- Sets how fast trapped air leaves at the end of an air cylinder's stroke, and so how softly the piston lands.
- Set with a screwdriver from outside, under pressure. It must be able to shut fully.
- Depths in the aluminium cap, from its side face: bore 7 down to 9.7; M5 thread to 17.2; a 4.2 hole to 20; there a sharp-edged seat of 2.5.
- Trapped air enters from the side, through a 2 mm hole at depth 17, and leaves through the seat.
- A retaining ring in the bore stops the needle's outer face at depth 2.
- Seal to the outside: O-ring of 1.5 cord, 4.5 bore.
- Medium: oiled air, 0.7 MPa from the supply.
- Quantity: 6,000 a year, two per cylinder.

Brass C360 cuts fast, takes a clean point and doesn't rust in moist air. The needle is turned from rod, point first, and slotted last.

- **Cone of 60°.** It shuts on the edge of the 2.5 seat. One turn of the M5 thread lifts it 0.8 mm and opens a gap of 0.8 × sin 30° = 0.4 mm, which is fine enough to set by hand.
- **Travel of 2 mm.** The outer face moves between depths 2 and 4. Fully out, the 1 mm tip has left the seat.
- **Stem of 3.** Air arrives beside it, and the 4.2 hole leaves 0.6 all round as its way to the seat.
- **Head 6.8 × 5.** It guides the needle in the bore of 7. Its groove, 4.6 at the root, squeezes the O-ring from 1.5 to 1.2, so no air escapes while the needle is turned.
- **Slot 1 × 1.2.** It takes a small screwdriver.

The model, in build123d:

```python
"""Cushion needle. z = 0 is its slotted face. Its cone shuts on the seat's edge, and leaves the seat when it is screwed right out."""

import math
from build123d import *

M5 = (5, 0.8)
RING_GROOVE_W = 2
EDGE_BREAK = 0.3
NEEDLE_SINK = 3.2
NEEDLE_IN = 0.8
NEEDLE_BORE = 7
NEEDLE_SEAT = 20
NEEDLE_SEAT_D = 2.5
NEEDLE_HEAD_L, NEEDLE_RING_Z, NEEDLE_RING_ROOT, NEEDLE_THREAD, NEEDLE_SLOT = 5, 3, 4.6, (7, 12), (1, 1.2)
NEEDLE_STEM_D = 3
NEEDLE_TIP_D = 1
NEEDLE_CONE = 60
FOOT = (Align.CENTER, Align.CENTER, Align.MIN)


def outline(plane, *points):
    with BuildSketch(plane) as sketch:
        with BuildLine():
            Polyline(*points, close=True)
        make_face()
    return sketch.sketch


def turned(*points, mode=Mode.ADD):
    """Revolves a half section of (radius, z) about z."""
    revolve(outline(Plane.XZ, *points), Axis.Z, mode=mode)


def relief_d(thread):
    """The neck in which an outside thread runs out."""
    return round(thread[0] - 1.5 * thread[1], 1)


def block(size, origin, mode=Mode.ADD):
    with Locations(origin):
        Box(*size, align=FOOT, mode=mode)


def groove(inner_d, outer_d, z, width):
    """A ring groove about z, with its middle at z."""
    low, high = z - width / 2, z + width / 2
    turned((inner_d / 2, low), (outer_d / 2, low), (outer_d / 2, high), (inner_d / 2, high), mode=Mode.SUBTRACT)


def rim_at(part, z):
    """The widest round edge at a height."""
    return part.edges().filter_by(GeomType.CIRCLE).filter_by_position(Axis.Z, z - 0.01, z + 0.01).sort_by(SortBy.RADIUS)[-1]


head, thread, stem, tip, end = NEEDLE_BORE / 2 - 0.1, M5[0] / 2, NEEDLE_STEM_D / 2, NEEDLE_TIP_D / 2, NEEDLE_THREAD[1]
slope = math.tan(math.radians(NEEDLE_CONE / 2))
apex = NEEDLE_SEAT - NEEDLE_SINK - NEEDLE_IN + NEEDLE_SEAT_D / 2 / slope
with BuildPart() as part:
    turned((0, 0), (head, 0), (head, NEEDLE_HEAD_L), (thread, NEEDLE_HEAD_L), (thread, end), (stem, end + 1),
           (stem, apex - stem / slope), (tip, apex - tip / slope), (0, apex - tip / slope))
    chamfer(rim_at(part, 0), EDGE_BREAK)
    groove(relief_d(M5), NEEDLE_BORE, (NEEDLE_HEAD_L + NEEDLE_THREAD[0]) / 2, NEEDLE_THREAD[0] - NEEDLE_HEAD_L)
    groove(NEEDLE_RING_ROOT, NEEDLE_BORE, NEEDLE_RING_Z, RING_GROOVE_W)
    block((NEEDLE_SLOT[0], NEEDLE_BORE, NEEDLE_SLOT[1]), (0, 0, 0), Mode.SUBTRACT)

result = part.part
```
